Between the drum bay and the pump room of a solvent cabinet is a hand opening, needed only for servicing. A removable cover keeps it shut against splashes.

- The cover closes on a flat steel seat, 218 mm wide and 548 high outside, around an opening of 170 x 500.
- From the opening's centre, the seat's M5 threads lie 97 to each side, at mid-height and 262 above and below.
- A foam gasket as wide as the seat lies between them, 3 mm thick when free and 2 when squeezed.
- One person takes the cover off from the drum bay, reaching in through the bay's door.
- The exhaust draws at most 125 Pa, about 11 N over the opening.
- It meets NMP vapour and splashes, which strip paint.
- 40 a year are needed.

With only 11 N from the exhaust, the cover's real work is to press a foam gasket evenly and to come off easily. A flat plate does that. I cut it by laser from 2 mm 304 stainless, which stands up to NMP without paint and needs no folding.

It measures 218 x 548 mm, the same as the seat, so the foam is covered over its full width. The corners have an 8 mm radius, as they face the hands of whoever works in the bay.

Six holes of 5.5 mm match the seat's threads and leave a quarter of a millimetre round each screw for scatter. The middle pair halves the free length of the long edges to 262 mm, which helps a thin plate to keep the foam squeezed between screws.

Between the two rows of screws, 194 mm apart, 125 Pa bends the sheet to less than 1 MPa.

The model, in FreeCAD:

```python
"""Access cover."""

import FreeCAD as App
import Part
from FreeCAD import Vector

SHEET = 2
ACCESS = (170, 500)
ACCESS_LAP = 24
ACCESS_SCREWS = [(side * (ACCESS[0] + ACCESS_LAP) / 2, n * (ACCESS[1] + ACCESS_LAP) / 2) for side in (-1, 1) for n in (-1, 0, 1)]


def holes(shape, d, places, z0=-20, z1=20):
    return shape.cut([Part.makeCylinder(d / 2, z1 - z0, Vector(x, y, z0)) for x, y in places])


def slab(w, h, z0, z1, r):
    box = Part.makeBox(w, h, z1 - z0, Vector(-w / 2, -h / 2, z0))
    corners = [e for e in box.Edges if e.BoundBox.ZLength > (z1 - z0) / 2]
    return box.makeFillet(r, corners)


def access_plate(t, hole=5.5):
    plate = slab(*(side + 2 * ACCESS_LAP for side in ACCESS), 0, t, 8)
    return holes(plate, hole, ACCESS_SCREWS)


def make_access_cover():
    return access_plate(SHEET)


result = make_access_cover()
Part.show(result)
```
